This rib holds the thin skins of a drone's wing in shape, halfway between the rotor boom and the aileron. The next ribs are 112 mm away on either side.

- Datum: the wing's reference axis; x aft, z up. The section inside the skins runs from x 11.3 to 228.2, a four-digit aerofoil 20 mm above and 9.4 below the chord.
- A 16 mm carbon spar passes at (49, 4).
- Four square carbon stringers, 4 x 4 mm, run under the upper skin at x 59, 100, 131 and 163.
- A strip 1 mm thick lines the leading edge over the first 11 mm of chord and passes the rib unbroken.
- Five thin wires pass near (98, 2).
- Air load at 3 g: about 22 N. Everything is bonded.
- 240 a year, half of them for each wing.

A load of 22 N over a 217 mm chord is small, so the rib mainly has to be light, flat and easy to glue. Plywood 3 mm thick, cut by laser, gives a broad enough edge for both skins and needs no tooling. The same flat piece serves either wing.

The outline lies 0.1 mm inside the skins for glue and stops where the tail thins to 2.5 mm. The nose steps in by a further 1.1 mm so that the leading-edge strip can run across it.

The spar hole is 16.2 mm. Four notches, 4.3 mm wide and open at the top, take the stringers, which can be laid in from above. Between the spar and the tail, a slot of 54 x 13 mm lightens the rib and lets the wires through. It leaves over 3 mm of wood under the stringer notch above it.

The part in OpenSCAD (millimetres):

```openscad
// Middle rib.

$fn = 96;

BOND = 0.1;  // glue line
PLY = 3;
SKIN = 0.8;
NOSE_LAP = 0.05;
NOSE_WALL = 1;
STRINGER = 4;
STRINGERS = [0.22, 0.41, 0.55, 0.7];  // shares of the chord
WING_SPAR = 16;

// The wing panel: values at the two ends of its span
span = [122, 1316];
lead = [0.8, 24.5];
trail = [245, 207];
thick = [36, 21];
above = 0.68;  // share of the thickness above the chord
spar = [49, 4];

y = 650;  // the rib's place along the span
slots = [[96, 54, 13]];  // x, length, height
STEPS = 120;  // points along each face of the aerofoil


function tanh(x) = 1 - 2 / (exp(2 * x) + 1);
function unit(v) = v / norm(v);
function between(values, ends, at) =
    values[0] + (values[1] - values[0]) * (at - ends[0]) / (ends[1] - ends[0]);

// y, leading edge, trailing edge, thickness
function panel_row(y) = [y, between(lead, span, y), between(trail, span, y), between(thick, span, y)];

function face(row, side, s) =
    let (high = row[3] * (side > 0 ? above : 1 - above),
         shape = 2.969 * s - 1.26 * pow(s, 2) - 3.516 * pow(s, 4) + 2.843 * pow(s, 6) - 1.036 * pow(s, 8))
    [row[1] + s * s * (row[2] - row[1]), row[0], side * (high * shape + BOND * s * s)];

// A point of a four-digit aerofoil at the share u of its chord, on the upper (side 1) or lower face, moved outward by out.
function foil_point(row, side, u, out) =
    let (s = sqrt(u),
         along = unit(face(row, side, s + 1e-5) - face(row, side, s - 1e-5)))
    face(row, side, s) + out * (out < -BOND  // a room inside keeps a round nose
        ? [-1.8 * pow(1 - s, 4), 0, side * tanh(5 * s)]
        : side * [-along[2], 0, along[0]]);

// The share of the chord at which the section has thinned to least.
function foil_end(row, out, least) =
    [for (k = [0:299])
        let (u = 1 - k / 400,
             depth = foil_point(row, 1, u, out)[2] - foil_point(row, -1, u, out)[2])
        if (depth >= least) u][0];

function skin_point(x, y, side, out = SKIN) =
    let (row = panel_row(y))
    foil_point(row, side, (x - row[1]) / (row[2] - row[1]), out);

function middle(x) = [x, (skin_point(x, y, 1)[2] + skin_point(x, y, -1)[2]) / 2];

// A stringer's axis under the upper skin, and the skin's normal there
function seat(share, y) =
    let (row = panel_row(y),
         x = row[1] + share * (row[2] - row[1]),
         along = skin_point(x + 1, y, 1, 0) - skin_point(x - 1, y, 1, 0),
         across = skin_point(x, y + 1, 1, 0) - skin_point(x, y - 1, 1, 0),
         up = unit(cross(along, across)))
    [skin_point(x, y, 1, 0) - (BOND + STRINGER / 2) * up, up];


module foil(row, out, least) {
    end = sqrt(foil_end(row, out, least));
    upper = [for (k = [0:STEPS]) foil_point(row, 1, pow(end * k / STEPS, 2), out)];
    lower = [for (k = [STEPS:-1:1]) foil_point(row, -1, pow(end * k / STEPS, 2), out)];
    polygon([for (p = concat(upper, lower)) [p[0], p[2]]]);
}

module aft_of(x) {
    intersection() {
        children();
        translate([x, -50]) square([300, 100]);
    }
}

module slot_overall(long, high) {
    hull()
        for (side = [-1, 1])
            translate([side * (long - high) / 2, 0]) circle(d = high);
}

module stringer_notch(share) {
    here = seat(share, y);
    along = seat(share, y + 100)[0] - here[0];
    aft = cross(along, here[1]);
    translate([here[0][0], here[0][2]])
        rotate(atan2(aft[2], aft[0]))
            translate([0, 1])
                square([STRINGER + 3 * BOND, STRINGER + 2 * BOND + 2], center = true);
}

module outline() {
    row = panel_row(y + PLY / 2);
    aft_of(row[1] + NOSE_LAP * (row[2] - row[1]) + NOSE_WALL)
        foil(row, -BOND, 2.5);
    aft_of(row[1] + 3 * NOSE_WALL)
        foil(row, -NOSE_WALL - 2 * BOND, 2.5);
}

rotate([90, 0, 0])
    linear_extrude(PLY, center = true)
        difference() {
            outline();
            for (slot = slots)
                translate(middle(slot[0])) slot_overall(slot[1], slot[2]);
            translate(spar) circle(WING_SPAR / 2 + BOND);
            for (share = STRINGERS)
                stringer_notch(share);
        }
```
